- Reinforces the tip of a model excavator's boom, where a fork of two 2 mm mild-steel walls carries the stick's pin. One on the outside of each wall.
- Datum: the pin, 6 mm across; X toward the machine, Y up.
- The wall's edge runs through (42, 3), (−12, 14), (−15, −9) and (44, −30), its two front corners rounded to 10 mm. Behind that it continues toward the machine, growing deeper.
- A 4 mm oil pipe passes outside the wall along (76, −7), (58, 8), (4, 19), its near side 2 mm off the wall. Its fitting at the end is 6 mm across.
- Load: up to 900 N from the pin on each side, in changing directions, when oil is trapped in the stick's cylinder.
- Sand and paint; 400 a year.

Alone, the wall's hole would take 900 N on 6 x 2 mm, or 75 N/mm², reversing and with sand in the joint. A second 2 mm plate doubles the bearing length and halves that to about 38.

It is S235 like the wall, because it is welded on. Laser cutting gives the outline, and the pin hole is drilled in a jig.

The plate stays at least 3 mm inside the wall's edge, which leaves a ledge for the weld. Round the pin's hole at least 5 mm of steel remains. From there it runs back about 68 mm and widens slightly, so the load enters the wall over a long seam and not just at the tip.

The oil pipe sets the upper rear corner: the plate ends about 4 mm short of it in side view. At the front the plate stays below the pipe's fitting. The two front corners are rounded to 7 mm, so the seam runs round them without a stop.

The part in FreeCAD (millimetres):

```python
"""Nose plate. Doubles the boom's fork at the stick pin, the origin."""

import math
import FreeCAD as App
import Part
from FreeCAD import Vector

ELBOW = (-394, 413)
ARM_T = 2
MAIN_PIN_D = 6


def polar(radius, degrees, centre=(0, 0)):
    return centre[0] + radius * math.cos(math.radians(degrees)), centre[1] + radius * math.sin(math.radians(degrees))


def heading(a, b):
    return math.degrees(math.atan2(b[1] - a[1], b[0] - a[0]))


def seen_from(origin, points):
    return [(p[0] - origin[0], p[1] - origin[1], *p[2:]) for p in points]


def turning(a, b, c):
    return (heading(b, c) - heading(a, b) + 180) % 360 - 180


def path(points, closed=False):
    """Lines through (x, y) points; a third number rounds that corner."""
    corners, edges = [], []
    for k, p in enumerate(points):
        if len(p) < 3:
            corners.append([Vector(p[0], p[1], 0)])
            continue
        a, c = points[k - 1], points[(k + 1) % len(points)]
        turn = turning(a, p, c)
        back = p[2] * math.tan(math.radians(abs(turn) / 2))
        middle = polar(math.hypot(back, p[2]) - p[2], heading(a, p) + turn / 2 + math.copysign(90, turn), p)
        arc = [polar(back, heading(p, a), p), middle, polar(back, heading(p, c), p)]
        corners.append([Vector(x, y, 0) for x, y in arc])
    for k, corner in enumerate(corners):
        if len(corner) == 3:
            edges.append(Part.Arc(*corner).toShape())
        if closed or k + 1 < len(corners):
            edges.append(Part.LineSegment(corner[-1], corners[(k + 1) % len(corners)][0]).toShape())
    return Part.Wire(edges)


def outline(points):
    """A face inside those points."""
    return Part.Face(path(points, closed=True))


plate = outline(seen_from(ELBOW, [(-402, 423, 7), (-404, 406, 7), (-333, 381, 2), (-326, 406, 2)])).extrude(Vector(0, 0, ARM_T))
plate = plate.cut(Part.makeCylinder(MAIN_PIN_D / 2, ARM_T))

result = plate
Part.show(result)
```
